A robot's tool shaft gets its turn from a bevel gear that lies across it. The part wanted is the driven gear on that shaft.

Distances run backward along the tool shaft from the point where both axes cross at 90°.
- Mating gear: module 3, 18 teeth. The ratio is 1.5:1.
- Tool shaft: 25.04 mm across, with an 8 × 7 × 36 mm key sunk 4 mm. Its 40 mm shoulder stands at 18 mm, and a 38 mm disc on the shaft's end presses at 61 mm.
- A needle bearing without inner ring, 40 mm bore, lies at 41 to 61 mm.
- A thrust bearing, 40 × 60 mm, has its front face at 34 mm.
- The pocket round the teeth is 86 mm wide.
- Torque 110 N m steady, 260 N m peak, both ways, in oil.
- 1,000 a year.

The ratio gives 27 teeth and an 81 mm pitch circle. Over the tips the gear measures 84.3 mm, which just passes in the 86 mm pocket.

I choose straight teeth. They push the gears apart whichever way the tool turns, so the thrust always goes back into the one bearing behind. The gear's back there is 71.6 mm across and covers the whole 60 mm washer.

The needles run directly on the hub, which saves a ring and lets the hub be thick. It is ground to 39.98 mm, because pressing the 25 mm bore onto the 25.04 mm shaft swells it to 40 mm. The keyway still leaves 4.2 mm of metal above its middle and 3.7 mm at its corners. The hub ends at 61 mm, where the disc holds it.

At 260 N m the teeth see about 7.4 kN, and rollers run on the hub, so both need a hard skin: 16MnCr5, turned, teeth milled, keyway broached, then case-hardened. Only the seats are ground afterwards.

The part in build123d (millimetres):

```python
"""Tool bevel gear. z runs forward from the hub's end, so the point where the axes cross lies at z = 61."""

from math import acos, asin, atan, cos, degrees, hypot, pi, radians, sin, tan
from typing import NamedTuple
from build123d import *

TOP = Plane.XY
SIDE = Plane.XZ
EDGE = 0.5  # lead-in on seats and shaft ends
SLIP = -0.04
PLAY = {1: 0.1, 1.5: 0.15, 2: 0.12, 2.75: 0.12, 3: 0.12}  # of a mesh at its drawn centres, by module


class Round(NamedTuple):
    """A turned piece along z from 0: steps of (diameter, length), tapers of (diameter, diameter, length)."""
    outside: list
    inside: list = []
    grooves: list = []  # (root diameter, start, width)

    @property
    def length(self):
        return sum(step[-1] for step in self.outside)


class Bevel(NamedTuple):
    """Straight bevel teeth for shafts at right angles, with the module of their large end."""
    module: float
    count: int
    mate: int
    shift: float = 0

    @property
    def pitch(self):
        return self.module * self.count

    def cone(self, modules=0):
        """Half the angle of the cone that lies so many modules above the pitch cone."""
        return atan(self.count / self.mate) + atan(2 * modules / hypot(self.count, self.mate))

    def tip_taper(self, large, small):
        """The turned step along the tips of the teeth."""
        return large, small, (large - small) / 2 / tan(self.cone(1 + self.shift))


def polar(r, angle, about=(0, 0)):
    return about[0] + r * cos(radians(angle)), about[1] + r * sin(radians(angle))


LONG_KEY = (8, 7, 36)
KEY_DEPTH = {4: 2.5, 5: 3, 6: 3.5, 8: 4, 12: 5}
CROWN_5_PINION, CROWN_6_PINION, HUB_BEVEL_TEETH = Bevel(2.75, 10, 60, 0.4), Bevel(2.75, 10, 50, 0.4), Bevel(3, 18, 27)
CROWN_5, CROWN_6, TOOL_BEVEL_TEETH = (Bevel(b.module, b.mate, b.count, -b.shift) for b in (CROWN_5_PINION, CROWN_6_PINION, HUB_BEVEL_TEETH))
TOOL_BEVEL_APEX = 61
TOOL_BEVEL = Round([(40 + SLIP / 2, 27), (71.6, 84.3, 9.5), (84.3, 61.8, 6.5)], [(25, 43)])


def cornered(points):
    """A polygon whose corners (u, v) may carry a radius."""
    face = Face(Wire.make_polygon([p[:2] for p in points]))
    for u, v, r in (p for p in points if len(p) > 2):
        face = face.fillet_2d(r, [face.vertices().sort_by_distance((u, v, 0))[0]])
    return face


def contour(steps, way=1):
    """Points (diameter, z) along turned steps, with a chamfer on each outside corner; way -1 for a bore."""
    points, z = [], 0
    for k, step in enumerate(steps):
        first, last, length = step[0], step[-2], step[-1]
        rise = way * (first - steps[k - 1][-2]) if k else 9
        fall = way * (last - steps[k + 1][0]) if k + 1 < len(steps) else 9
        a, b = (min(EDGE, jump / 2) if jump > 0.4 and len(step) == 2 else 0 for jump in (rise, fall))
        points += [(first - 2 * a * way, z), (first, z + a), (last, z + length - b), (last - 2 * b * way, z + length)]
        z += length
    return [p for p, q in zip(points, [(-1, -1)] + points) if hypot(p[0] - q[0], p[1] - q[1]) > 1e-6]


PRESSURE = radians(20)


def bevel_gap(b, size=1):
    """One flank (a spherical involute) and the round root of a tooth gap; size 1 is the large end, and the cones' apex is the origin."""
    base, reach = asin(sin(b.cone()) * cos(PRESSURE)), size * b.module * hypot(b.count, b.mate) / 2
    involute = lambda a: acos(cos(a) / cos(base)) / sin(base) - acos(tan(base) / tan(a))
    half = lambda a: (pi / 2 - 2 * b.shift * tan(PRESSURE) + PLAY[b.module] / 2 / b.module) / b.count + involute(max(a, base)) - involute(b.cone())
    ray = lambda a, turn=0: Vector(*polar(sin(a), degrees(turn)), -cos(a))
    rays = [ray(a, half(a)) for a in (b.cone(b.shift + tenths / 10) for tenths in (-8, -7, -6, -4, -1, 3, 7, 11))]
    flank = Edge.make_spline([r * reach / r.dot(ray(b.cone())) for r in rays])
    foot = flank @ 0
    return flank, Edge.make_tangent_arc(foot, -(flank % 0), (foot.X, -foot.Y, foot.Z))


def spun(points, plane=TOP, at=(0, 0), hollow=False):
    """A body of revolution through points (diameter, level, corner radius)."""
    ends = [] if hollow else [(0, points[-1][1]), (0, points[0][1])]
    section = cornered([(p[0] / 2, *p[1:]) for p in list(points) + [e for e in ends if e not in points]])
    return plane.location * Pos(*at) * Solid.revolve(Plane.XZ * section, 360, Axis.Z)


def cut(*tools):
    add(list(tools), mode=Mode.SUBTRACT, clean=False)


def turn(piece):
    """The revolved blank with its bore and grooves."""
    add(spun(contour(piece.outside) + contour(piece.inside, -1)[::-1], hollow=bool(piece.inside)))
    for root, start, width in piece.grooves:
        cut(spun([(root, start), (root + 12, start), (root + 12, start + width), (root, start + width)], hollow=True))


def bevel(b, apex):
    """Tooth gaps that run to an apex on the z axis, the first of them on +x."""
    sections = []
    for size in (0.7 if b.shift else 0.5, 1.03):
        flank, root = bevel_gap(b, size)
        other = flank.mirror(SIDE)
        lid = Edge.make_three_point_arc(flank @ 1, 0.75 * (flank @ 1 + other @ 1) - 0.5 * (root @ 0.5), other @ 1)
        sections.append(Pos(0, 0, apex) * Wire([root, flank, lid, other]))
    gap = Solid.make_loft(sections, ruled=True)
    cut(*(Rot(0, 0, 360 * k / b.count) * gap for k in range(b.count)))


def key_floor(key, d):
    return d / 2 - KEY_DEPTH[key[0]]


def keyway_top(key, d):
    return key_floor(key, d) + key[1] + 0.3


def keyway(key, piece):
    cut(Solid.make_box(keyway_top(key, piece.inside[-1][0]), key[0], piece.length, Plane((0, -key[0] / 2, 0))))


with BuildPart() as gear:
    turn(TOOL_BEVEL)
    keyway(LONG_KEY, TOOL_BEVEL)
    bevel(TOOL_BEVEL_TEETH, TOOL_BEVEL_APEX)

result = gear.part
```
